An external-rotor motor hangs in the inlet of a fan with its wheel on it. This part holds the motor on the fan's front. Datum: the motor's axis, and the plane of its mounting face.

- Motor face: 92 mm across, four M5 threads on a 70 mm circle at 45 degrees, a 30 mm spigot 3 mm high, and a 16 mm cable outlet on the axis, 9 mm high.
- Fan front: four M6 screws on a 312 mm circle at 45 degrees, into a 1.5 mm sheet cheek. On the cheek lie the inlet ring's 1 mm flange and a 3 mm steel guard that keeps fingers off the wheel; the arms bear on the guard, whose front is in the same plane as the motor's face.
- Between them 380 m³/h enters a throat with a 178 mm bore; block as little as possible.
- Motor and wheel weigh about 5 kg and hang behind the plane. Torque is 1.15 N·m at 2,750 rpm, and the motor must not sway in step with its speed.
- 10 to 35 C, indoors. 800 a year.

Stiffness governs here, not strength. The wheel turns 2,750 / 60 = 46 times a second, and the motor's sway must stay well above that. The arms' bending stiffness grows with the cube of their thickness, so I use a flat 10 mm S235 plate with narrow arms. On the sheet cheek I estimate 75 Hz or more, still to be tested.

A 92 mm hub matches the motor's face, and four 20 mm arms run straight to the M6 screws. In the throat the arms cover 4 × 20 × 43 = 3,440 mm² of the 18,200 mm² ring round the hub, about a fifth.

The outline is laser cut and the screw holes are drilled: 5.5 mm for the motor and 6.6 mm at the arms' ends. A 30.5 mm bore takes the spigot and lets the cable out. Zinc plating finishes it.

The part in CadQuery (millimetres):

```python
"""Motor spider."""

import cadquery as cq

FREE_FIT = 0.5
CLEAR = {3: 3.4, 4: 4.5, 5: 5.5, 6: 6.6, 8: 9, 10: 11, 16: 17.5}  # ISO 273 medium
INLET_D = 332
INLET_CIRCLE = 312
SPIDER_T, SPIDER_ARM = 10, 20  # on spider and cheek the motor sways at 75 Hz and more, well above its 46 turns a second
STATOR_D = 92
MOTOR_CIRCLE = 70
MOTOR_SPIGOT = 30


def spider(hub):
    """A hub with four arms that reach the screws round the inlet."""
    body = cq.Workplane("XY").circle(hub / 2).extrude(SPIDER_T)
    for turn in (45, 135):
        body = body.union(cq.Workplane("XY").slot2D(INLET_D, SPIDER_ARM, turn).extrude(SPIDER_T))
    return (
        body.faces(">Z").workplane(origin=(0, 0, 0))
        .polarArray(INLET_CIRCLE / 2, 45, 360, 4)
        .hole(CLEAR[6])
    )


result = (
    spider(STATOR_D)
    .faces(">Z").workplane(origin=(0, 0, 0))
    .polarArray(MOTOR_CIRCLE / 2, 45, 360, 4)
    .hole(CLEAR[5])
    .pushPoints([(0, 0)])
    .hole(MOTOR_SPIGOT + FREE_FIT)
)
```
